Five servos pull a robotic hand's tendons; this part carries them in the forearm. x right, y back, z toward the hand.

Housing inside: x = ±42, back y = 35, rear corners cut from x = 32 to y = 27. Its screws enter from behind at x, z = −28, 98; 20, 98; 19, 180; −29, 180.

Servo shafts face −y at x, z = −14, 92; −24, 112.5; −19.5, 133; 21, 153.5; 5, 174. Cases (40 x 20 x 37, tops at y = −7) run from 10 mm behind the shaft to 30 ahead, rightward for the first three, leftward for the others. Ears rest at y = 3, with holes 14 behind and 34 ahead, ±5. Leads leave behind, at y = 25.

A lead rack screws on at y = −19: x, z = −32, 160.75; 22, 136; 30, 112. Leads come forward at the left wall, z 144 to 164, clear of the tendons.

Each tendon pulls 157 N toward +z at y = −15.5, perhaps all together. Warm; two a year.

Stiffness decides this part. A tendon pulls 46 mm above the bed's floor, so each stalled servo tips its posts with 157 × 0.046 = 7.2 N m, across the printed layers. I print it solid in PETG, which also stands the servos' warmth, flat on its floor.

The rows are 20.5 mm apart and the cases 20 mm wide, so no wall fits between servos. They hang by their ears on posts 6.7 mm thick, on a 4.5 mm floor. The posts are staggered like the shafts, so 8.45 mm webs tie each to its neighbour. The webs reach x = ±37.4 at most and leave at least 4.6 mm to the housing for the leads. I estimate 1.7 mm of give at a spool with all five stalled; that must be tested.

Slots 3.6 mm wide, open to the front, let each servo slide in with its lead. A 2.5 mm fence on the left keeps the leads off the tendons. Three posts carry the rack.

The part in CadQuery (millimetres):

```python
"""Servo bed."""

import math
import cadquery as cq

TAP_PILOT = 2.3
SLIDE = 0.3
SERVO_X = (-10, 30)
SERVO_H = 37
SERVO_TAB_Z = -10
SERVO_TAB_L = 7
SERVO_HOLES = [(x, y) for x in (-14, 34) for y in (-5, 5)]  # 48 x 10
SERVO_BOOT, LEAD_Z, LEAD_WAY = (2, 5.6, 4), -32, 3.6  # the lead leaves by a boot under the spline's end
HOUSING_WALL = 3
HULL_D = 76
SERVO_TOP_Y, FIRST_ROW, ROW_PITCH = -7, 92, 20.5
SERVO_ROWS = {"middle": (0, -14, 1), "little": (1, -24, 1), "ring": (2, -19.5, 1), "thumb": (3, 21, -1), "index": (4, 5, -1)}  # row, x of the shaft, way the case points
BED_SCREW_ROWS = ((0, 0), (0, 1), (4, 0), (4, 1))  # row and end of the posts that are screwed from behind
BED_WEB, BED_WEB_X = (ROW_PITCH - LEAD_WAY) / 2, 37.4  # webs join each staggered post to its neighbour against the tendons' pull, and leave the leads a way outside them
RACK_Y = -21
RACK_T = 2
FENCE_X, FENCE_Z = (-35, -32.5), (144.5, FIRST_ROW + 3.5 * ROW_PITCH)  # the leads come forward between this wall of the bed and the housing
RACK_POSTS = ((-32, FENCE_Z[1] - 3, 6), (22, 136, 8), (30, 112, 9))  # x, z and width of the bed's posts that it is screwed to


def slab(x, y, z, frame="XY"):
    return (
        cq.Workplane(frame)
        .workplane(offset=min(z))
        .center(sum(x) / 2, sum(y) / 2)
        .rect(abs(x[1] - x[0]), abs(y[1] - y[0]))
        .extrude(abs(z[1] - z[0]))
    )


def both(half):
    return -half, half


def prism(points, span):
    """An outline drawn out between two heights."""
    return cq.Workplane("XY").workplane(offset=min(span)).polyline(points).close().extrude(abs(span[1] - span[0]))


SERVOS = {
    name: cq.Plane(origin=(x, SERVO_TOP_Y, FIRST_ROW + row * ROW_PITCH), xDir=(side, 0, 0), normal=(0, -1, 0))
    for name, (row, x, side) in SERVO_ROWS.items()
}


def lead_slot(frame, floor, reach):
    """In a servo's frame: its boot and lead slide down this as it goes in."""
    boot = slab((SERVO_X[0] - SERVO_BOOT[0] - 2 * SLIDE, 0), both(SERVO_BOOT[1] / 2 + SLIDE), (floor, 1), frame)
    return boot.union(slab((SERVO_X[0] - reach, 0), both(LEAD_WAY / 2), (floor, 1), frame))


BED_BACK = HULL_D / 2 - HOUSING_WALL
BED_POSTS = {
    (row, end): SERVOS[name].toWorldCoords((SERVO_HOLES[2 * end][0], 0, 0))
    for name, (row, _, _) in SERVO_ROWS.items()
    for end in (0, 1)
}
BED_POST_RIM = SERVO_X[1] + SERVO_TAB_L - SERVO_HOLES[-1][0]  # from a post's screws to its outer face
BED_SCREWS = [(BED_POSTS[key].x, BED_POSTS[key].z + 6) for key in BED_SCREW_ROWS]

floor, seat, tabs = SERVO_TOP_Y + SERVO_H + 0.5, RACK_Y + RACK_T, SERVO_TOP_Y - SERVO_TAB_Z

bed = cq.Workplane("XY")
for frame in SERVOS.values():
    bed = bed.union(
        slab(
            (SERVO_X[0] - SERVO_TAB_L, SERVO_X[1] + SERVO_TAB_L),
            both(ROW_PITCH / 2),
            (SERVO_TOP_Y - BED_BACK, SERVO_TAB_Z),
            frame,
        )
    )

for side in (-1, 1):  # of two neighbouring posts, the inner one is let out to the other
    faces = [max(side * BED_POSTS[row, end].x for end in (0, 1)) + BED_POST_RIM for row in range(len(SERVOS))]
    for row, (lower, upper) in enumerate(zip(faces, faces[1:])):
        z = FIRST_ROW + (row + 0.5) * ROW_PITCH
        bed = bed.union(
            slab(
                (side * min(lower, upper), side * min(max(lower, upper), BED_WEB_X)),
                (tabs, BED_BACK),
                (z, z + math.copysign(BED_WEB, lower - upper)),
            )
        )

bed = bed.union(slab(FENCE_X, (seat, BED_BACK), FENCE_Z))
bed = bed.union(slab((FENCE_X[0], BED_POSTS[3, 1].x), (tabs, BED_BACK), FENCE_Z))

for x, z, width in RACK_POSTS:  # each on the right has a web to the nearest servo's post
    bed = bed.union(slab((x - width / 2, x + width / 2), (seat, BED_BACK), (z - width / 2, z + width / 2)))
    if x > 0:
        post = BED_POSTS[round((z - FIRST_ROW) / ROW_PITCH), 1]
        bed = bed.union(slab((post.x, x), (tabs, BED_BACK), (z - width / 2, z + width / 2)))
bed = (
    bed.copyWorkplane(cq.Workplane("XZ", origin=(0, seat, 0)))
    .pushPoints([(x, z) for x, z, _ in RACK_POSTS])
    .cskHole(TAP_PILOT, TAP_PILOT + 2 * 0.3, 90, depth=9)
)

for frame in SERVOS.values():
    bed = bed.cut(
        slab((SERVO_X[0] - SLIDE, SERVO_X[1] + SLIDE), both(ROW_PITCH / 2), (SERVO_TOP_Y - floor, 0), frame)
    )
    bed = bed.cut(lead_slot(frame, SERVO_TOP_Y - floor, SERVO_TAB_L))
    bed = (
        bed.copyWorkplane(cq.Workplane(frame).workplane(offset=SERVO_TAB_Z))
        .pushPoints(SERVO_HOLES)
        .hole(TAP_PILOT, 9)
    )

for side in (-1, 1):  # clears the housing's back corners
    bed = bed.cut(prism([(side * 30, BED_BACK), (side * 43, BED_BACK - 10), (side * 43, BED_BACK)], (70, 200)))

x, roof, z = SERVOS["little"].toWorldCoords((SERVO_X[0] - SERVO_TAB_L, 0, LEAD_Z + 7)).toTuple()  # this post stands at the wall, so its lead leaves sideways
bed = bed.cut(
    prism([(x, floor), (x, roof - LEAD_WAY), (x + LEAD_WAY, roof), (x + LEAD_WAY, floor)], (z - ROW_PITCH / 2, z))
)

bed = bed.cut(
    cq.Workplane("XZ", origin=(0, BED_BACK, 0)).pushPoints(BED_SCREWS).circle(TAP_PILOT / 2).extrude(11)
)

result = bed
```
